Inside a water-cooled tube of 118 mm bore, a power converter sheds 36 W into a 3 mm aluminium tray, and this piece carries the heat on to the tube and steadies the tray. From the tube's axis, the tray's top is 1.5 mm up and its edge 52.5 mm out, with 3.4 mm holes 48 mm out at −40, 0 and 40 mm along; the converter reaches 42 mm out, and a circuit board above has its underside 25 mm up and 3.2 mm holes 47 mm out at ±30 mm. A soft pad 3 mm thick, 5 W/m K, goes against the tube and must stay squeezed although tolerances take up to 0.47 mm; the yearly need is 60.

Heat decides the material: 6061 conducts well and mills easily from flat bar.

The back is milled to a 56.7 mm radius about the tube's axis. That leaves 2.3 mm for the 3 mm pad, a squeeze of 0.7 mm, and at the worst tolerances 0.23 mm remains. The rail is 94 mm long and 40 mm high, so a pad just inside its edges covers about 3,500 mm². At 36 W it costs 36 x 0.0023 / (5 x 0.0035) = 4.7 K.

The rail sits on the tray with its inner face 43 mm out, 1 mm clear of the converter. A thin leg runs down past the tray's edge and bears on it. The pad's push then goes into the tray and not into screws in loose holes. The leg also adds cooled surface.

Three M3 threads from below hold the rail to the tray. Two in its top, 25 mm up, carry the board.

CAD program (CadQuery, mm):

```python
"""Heat rail. Carries a converter's 36 W from the tray's edge to the tube, steadies the tray's free end and bears the inlet board."""

import math

import cadquery as cq

CORNERS = [(1, -1), (1, 1), (-1, -1), (-1, 1)]
PITCH = {2: 0.4, 2.5: 0.45, 3: 0.5, 4: 0.7, 5: 0.8, 6: 1, 10: 1.5, 14: 1.5, 25: 1.5}
TAP_DRILL = {2: 1.6, 2.5: 2.05, 3: 2.5, 4: 3.3, 5: 4.2, 6: 5, 10: 8.5, 14: 12.5, 25: 23.5}
TUBE_BORE = 118
TRAY_T = 3
TRAY_W = 105
INLET_HOLES = [(sx * 30, sy * 47) for sx, sy in CORNERS]
RAIL_L, RAIL_IN, RAIL_LOW, RAIL_TOP, RAIL_LEG, RAIL_TAP = 94, 43, -15, 25, TRAY_W / 2, 8  # the leg bears on the tray's edge
THERMAL_PAD_T, THERMAL_PAD_SQUEEZE = 3, 0.7  # bore, rail and tray move the squeeze by 0.17 at most, the pad's thickness by 0.3
RAIL_R = TUBE_BORE / 2 - THERMAL_PAD_T + THERMAL_PAD_SQUEEZE
RAIL_HOLES = [(k * 40, 48) for k in (-1, 0, 1)]
RAIL_TOP_HOLES = [(x, y) for x, y in INLET_HOLES if y > 0]


def holes(points, z, d, depth):
    """Round tools from height z, upward for a positive depth and downward for a negative one."""
    return cq.Workplane("XY", origin=(0, 0, z)).pushPoints(points).circle(d / 2).extrude(depth)


def drill_depth(m, depth):
    return depth + 3 * PITCH[m]


def tapped(body, points, z, m, depth, way):
    """Blind threads, drilled three pitches deeper."""
    body = body.cut(holes(points, z, m, way * depth))
    return body.cut(holes(points, z, TAP_DRILL[m], way * drill_depth(m, depth)))


rail = (
    cq.Workplane("YZ")
    .moveTo(RAIL_IN, TRAY_T / 2)
    .lineTo(RAIL_LEG, TRAY_T / 2)
    .lineTo(RAIL_LEG, RAIL_LOW)
    .lineTo(math.sqrt(RAIL_R**2 - RAIL_LOW**2), RAIL_LOW)
    .threePointArc((RAIL_R, 0), (math.sqrt(RAIL_R**2 - RAIL_TOP**2), RAIL_TOP))
    .lineTo(RAIL_IN, RAIL_TOP)
    .close()
    .extrude(RAIL_L / 2, both=True)
)
rail = tapped(rail, RAIL_HOLES, TRAY_T / 2, 3, RAIL_TAP, 1)
rail = tapped(rail, RAIL_TOP_HOLES, RAIL_TOP, 3, RAIL_TAP, -1)

result = rail
```
